Two of the rig's beams run between corners instead of flat faces. Each end meets a bracket bent to 90°, 425 mm tall, whose outer corner points at the beam. The bend has a 10 mm outside radius, and the flat sides, if extended, would meet 494.9 mm from midspan.

From the brackets' top edge down, the beam may use 72 to 189 mm, with its axis at 125 mm. A 5 mm thick name panel, 400 mm long, joins its underside at 162.5 mm.

The beam carries 1,500 N of rings or ropes anywhere along it, hung from pegs in level 22 mm holes no more than 100 mm apart. We build 600 a year and cannot laser-cut tube.

The ends have to straddle a corner, so each gets a 90° V-notch through the top and bottom walls of a 75 x 75 x 3 mm S355 tube. The underside then falls at 162.5 mm, where the name panel meets it.

The tube is sawn to 1,058 mm. A 20 mm hole drilled at each notch root matches the bracket's 10 mm bend, and a press then cuts the V. The length stops short of sharp points: each tip keeps a flat land of about 3 mm, and the weld fills the groove beside it.

Seventeen 22 mm holes at 60 mm pitch go through the side walls at mid-height, where bending stress is lowest. A midspan load gives about 20 MPa. The beam is welded to the brackets and panel, then powder coated.

CAD program (CadQuery, mm):

```python
"""Middle beam. The origin is on its axis at midspan, 125 mm below the brackets' top edge; z points up."""

from math import sqrt
import cadquery as cq

TUBE = 75
WALL = 3
TUBE_R = 6  # two walls, as the standard has it
HOLE = 22  # ISO 273 clearance for M20 bolts and accessory pegs
MIDDLE_BAY = 1110
PLATE_T = 5  # brackets and name plates
BEND_R = 5  # inside; one thickness
BEAM_COUNT = 17
BEAM_PITCH = 60
TIP_LAND = 3  # blunts the tips of the notches, where the weld fills the groove
NOTCH_R = BEND_R + PLATE_T
NOTCH_X = MIDDLE_BAY / 2 - (TUBE / 2 + PLATE_T) * sqrt(2)  # where a notch's flanks would meet
MIDDLE_BEAM_L = int(2 * (NOTCH_X + TUBE / 2 - TIP_LAND))


def square_tube(length):
    bore = TUBE - 2 * WALL
    inside = cq.Workplane("XY").box(length, bore, bore).edges("|X").fillet(TUBE_R - WALL)
    return cq.Workplane("XY").box(length, TUBE, TUBE).edges("|X").fillet(TUBE_R).cut(inside)


def notch(x):
    """The outside of a bracket of a middle frame."""
    return (
        cq.Workplane("XY")
        .box(TUBE + 2 * PLATE_T, TUBE + 2 * PLATE_T, 2 * TUBE)
        .edges("|Z")
        .fillet(NOTCH_R)
        .rotate((0, 0, 0), (0, 0, 1), 45)
        .translate((x, 0, 0))
    )


def make_end_beam(length):
    holes = (
        cq.Workplane("XZ")
        .rarray(BEAM_PITCH, 1, BEAM_COUNT, 1)
        .circle(HOLE / 2)
        .extrude(TUBE, both=True)
    )
    return square_tube(length).cut(holes)


result = (
    make_end_beam(MIDDLE_BEAM_L)
    .cut(notch(-MIDDLE_BAY / 2))
    .cut(notch(MIDDLE_BAY / 2))
)
```
